- Job: the wall between the wet chamber of a dental mill and its blank magazine. It carries a sliding shutter and one end of the changer's deck.
- Datum: y from the cabinet's front edge, z from the mill's base.
- Stands on a machined bed, top at z = 76, from y = 105 to 632.
- The tub beside it has an opening y = 210 to 318, z = 180 to 530, R12, for blanks.
- Shutter rails: z = 142 and 562, M3 holes at y = 254, 294, 334 and 374. Shutter lock: y = 120 to 195, z = 531 to 606.
- A beam sweeps above it, underside at z = 612, back to y = 624.
- The deck's edge, z = 726 to 736, is held behind that beam and loads the wall with 100 N.
- Cables and hoses cross at y = 632 to 662, z = 112 to 268.
- Its front edge leans back with the mill's front. There it is screwed to the chamber's fascia (M4 at y = 80, z = 335 and y = 100, z = 453), to the magazine bay's liner (M4 at y = 67, z = 368 and y = 77, z = 427) and to a strut from the plinth that carries the doors (M5 at y = 96, z = 92 and y = 63, z = 120).
- It also holds the tub's side (M4 at y = 168, z = 293 and 450) and the bracket of the shutter's air cylinder (M4 at y = 472 and 492, z = 588).
- Splashes on one side. Yearly need: 300.

The beam shapes this wall. Most of its top stops at z = 606, 6 mm under the beam. Only a post 42 mm wide, from y = 626 to 668, rises behind the sweep to the deck.

I use 1.9 mm DC01 steel, laser-cut and painted, with a single fold: a foot that takes three M5 screws into the bed. The post is 130 mm tall. Held only at its foot, it would buckle at π² x 206,000 x 24 / (4 x 130²) = 720 N, against 100 N.

The blanks' slot repeats the tub's opening, so neither edge stands in the way. Shutter rails and lock are screwed to pressed-in nuts, because the sheet is too thin for threads. Their holes come from the same laser cut, so the two rails are parallel to within the play of their screws. The cable opening is a slot of 30 x 156 mm with rounded corners, for an edge grommet.

The model, in FreeCAD:

```python
"""Bulkhead."""

import math
import FreeCAD as App
import Part
from FreeCAD import Vector

X, Y, Z = Vector(1, 0, 0), Vector(0, 1, 0), Vector(0, 0, 1)
CLEARANCE = {3: 3.4, 4: 4.5, 5: 5.5, 6: 6.6, 8: 9}
CLINCH = {3: (4.2, 6.3, 1.5), 4: (5.4, 7.9, 2), 5: (6.4, 8.7, 2)}  # self-clinching nuts: shank, body and its height


def row(middle, pitch, count):
    return [middle + pitch * (k - (count - 1) / 2) for k in range(count)]


SEAM = 3
HINGE_SEAM = 4.6
FRONT_R = 1980
FRONT_Y = -20
ARC_Y = FRONT_Y + FRONT_R
DOOR_Z = 162.5
UPPER_Z = 508
FRAME_T = 1.9
BEND_R = 2
BULKHEAD_X, BULKHEAD_REAR = 564, 668  # between the chamber and the changer bay
BED_Y = (105, 632)
BED_Z = (14, 76)
BED_TOP = BED_Z[1]


def arc_angle(z):
    return math.degrees(math.asin(z / FRONT_R))


def band(low, high):
    """The frame of a band of the front: origin in the middle of its outer face, y inward, z up along its chord."""
    a, b = arc_angle(low), arc_angle(high)
    turn = App.Placement(Vector(0, ARC_Y, 0), App.Rotation(X, -(a + b) / 2))
    return turn * App.Placement(Vector(0, -FRONT_R, 0), App.Rotation())


DOOR = band(DOOR_Z + HINGE_SEAM / 2, UPPER_Z - SEAM / 2)
PIVOT_BLOCK_T = 12.7
LINER_DEPTH = (38, 58)
LINER_S = (-166, 168)
FASCIA_DEPTH = 42

# Sets of like screws: thread, length, where their heads bear, and the way their shanks point
FASCIA_BULKHEAD_SCREWS = (4, 8, [DOOR.multVec(Vector(BULKHEAD_X + FRAME_T, 70, s)) for s in (10, 130)], -X)
LINER_LEFT_SCREWS = (4, 16, [DOOR.multVec(Vector(BULKHEAD_X - FRAME_T, sum(LINER_DEPTH) / 2 + 4, s)) for s in (40, 100)], X)
BULKHEAD_SCREWS = (5, 12, [Vector(582, y, BED_TOP + FRAME_T) for y in (130, 360, 590)], -Z)
STRUT_X = (BULKHEAD_X - PIVOT_BLOCK_T, BULKHEAD_X)  # it ties the middle of the plinth, where both doors hang, to the bulkhead
STRUT_SCREWS = (5, 20, [Vector(STRUT_X[0], 96, 92), Vector(STRUT_X[0], 63, 120)], X)
RAIL = dict(h=10, pitch=40, sink=4.5)


def rail_holes(middle, length):
    return row(middle, RAIL["pitch"], int((length - 12) // RAIL["pitch"]) + 1)


TUB_X = (125, 540)
TUB_WALL = 5
SLOT_Y, SLOT_Z, SLOT_R = (210, 318), (180, 530), 12  # the way in for holders; a raised one reaches to 522
WASHER_T = 1
TUB_SIDE_SCREWS = (4, 35, [Vector(TUB_X[1] - TUB_WALL - WASHER_T, 168, z) for z in (293, 450)], X)
SHUTTER_STROKE = 100
SHUTTER_Y = (201, 327)
SHUTTER_RAIL_L = 150
SHUTTER_RAIL_SCREWS = (3, 10, [Vector(BULKHEAD_X - RAIL["h"] + RAIL["sink"], y, z) for z in (142, 562)
                               for y in rail_holes(sum(SHUTTER_Y) / 2 + SHUTTER_STROKE / 2, SHUTTER_RAIL_L)], X)
CYLINDER_BRACKET_SCREWS = (4, 8, [Vector(BULKHEAD_X + FRAME_T, y, 588) for y in (472, 492)], -X)
SHUTTER_LOCK = Vector(BULKHEAD_X, SHUTTER_Y[0] - 6, 588)
SHUTTER_LOCK_T = 15
SHUTTER_LOCK_SCREWS = (4, 20, [SHUTTER_LOCK + Vector(-SHUTTER_LOCK_T, y, z) for y, z in ((-66, 8), (-66, -48), (-36, 8), (-36, -48))], X)
DECK_Z = (726, 736)
DECK_LEFT_SCREWS = (4, 12, [Vector(BULKHEAD_X, y, sum(DECK_Z) / 2) for y in (634, 650)], X)
BULKHEAD_WAY = ((632, 662), (112, 268))


def round_corner(shape, y, z, radius):
    """Rounds the corner of the sheet at (y, z)."""
    edges = [e for e in shape.Edges if e.BoundBox.XLength > FRAME_T / 2
             and math.hypot(e.CenterOfMass.y - y, e.CenterOfMass.z - z) < 0.01]
    return shape.makeFillet(radius, edges)


def opening(y, z, radius):
    """A cutter through the sheet, with rounded corners."""
    box = Part.makeBox(FRAME_T, y[1] - y[0], z[1] - z[0], Vector(BULKHEAD_X, y[0], z[0]))
    return box.makeFillet(radius, [e for e in box.Edges if abs(e.Length - FRAME_T) < 0.01])


def holes(d, starts, way, depth):
    return [Part.makeCylinder(d / 2, depth, start, way) for start in starts]


def clear(*sets):
    """Clearance holes."""
    return [hole for d, length, seats, way in sets for hole in holes(CLEARANCE[d], seats, way, length)]


def clinch_holes(*sets):
    return [hole for d, length, seats, way in sets for hole in holes(CLINCH[d][0], seats, way, length + 1)]


low = BED_TOP + FRAME_T + BEND_R
front = [DOOR.multVec(Vector(0, FASCIA_DEPTH + 4, s)) for s in LINER_S]

points = [(BED_Y[0] - 40, low), (BULKHEAD_REAR, low), (BULKHEAD_REAR, DECK_Z[1]), (626, DECK_Z[1]),
          (626, 606), (116, 606), (front[1].y, front[1].z), (front[0].y, front[0].z + 8)]
outline = Part.makePolygon([Vector(BULKHEAD_X, y, z) for y, z in points + points[:1]])
web = Part.Face(outline).extrude(X * FRAME_T)
web = round_corner(web, 626, 606, 10)
web = round_corner(web, 116, 606, 5)

# The flange along the bottom, with its bend
flange_y = (BED_Y[0] + 5, BED_Y[1] - 5)
bend_x = BULKHEAD_X + FRAME_T + BEND_R
reach = 26


def at(x, z):
    return Vector(x, flange_y[0], z)


def bend(radius):
    """The quarter arc of the bend, from the web to the flange."""
    c = radius * math.sqrt(0.5)
    return Part.Arc(at(bend_x - radius, low), at(bend_x - c, low - c), at(bend_x, low - radius)).toShape()


profile = Part.Wire([
    bend(FRAME_T + BEND_R),
    Part.LineSegment(at(bend_x, BED_TOP), at(bend_x + reach, BED_TOP)).toShape(),
    Part.LineSegment(at(bend_x + reach, BED_TOP), at(bend_x + reach, BED_TOP + FRAME_T)).toShape(),
    Part.LineSegment(at(bend_x + reach, BED_TOP + FRAME_T), at(bend_x, BED_TOP + FRAME_T)).toShape(),
    bend(BEND_R),
    Part.LineSegment(at(bend_x - BEND_R, low), at(BULKHEAD_X, low)).toShape(),
])
flange = Part.Face(profile).extrude(Y * (flange_y[1] - flange_y[0]))
wall = web.fuse(flange).removeSplitter()

cutters = [opening(SLOT_Y, SLOT_Z, SLOT_R), opening(*BULKHEAD_WAY, 7)]
cutters += clear(BULKHEAD_SCREWS, FASCIA_BULKHEAD_SCREWS, LINER_LEFT_SCREWS, DECK_LEFT_SCREWS, CYLINDER_BRACKET_SCREWS)
cutters += clinch_holes(SHUTTER_RAIL_SCREWS, TUB_SIDE_SCREWS, STRUT_SCREWS, SHUTTER_LOCK_SCREWS)
cutters += holes(5.5, [Vector(BULKHEAD_X, y, z) for y in (448, 494) for z in (475, 515)], X, FRAME_T)  # for the ties of the changer's loom

result = wall.cut(cutters).removeSplitter()
Part.show(result)
```
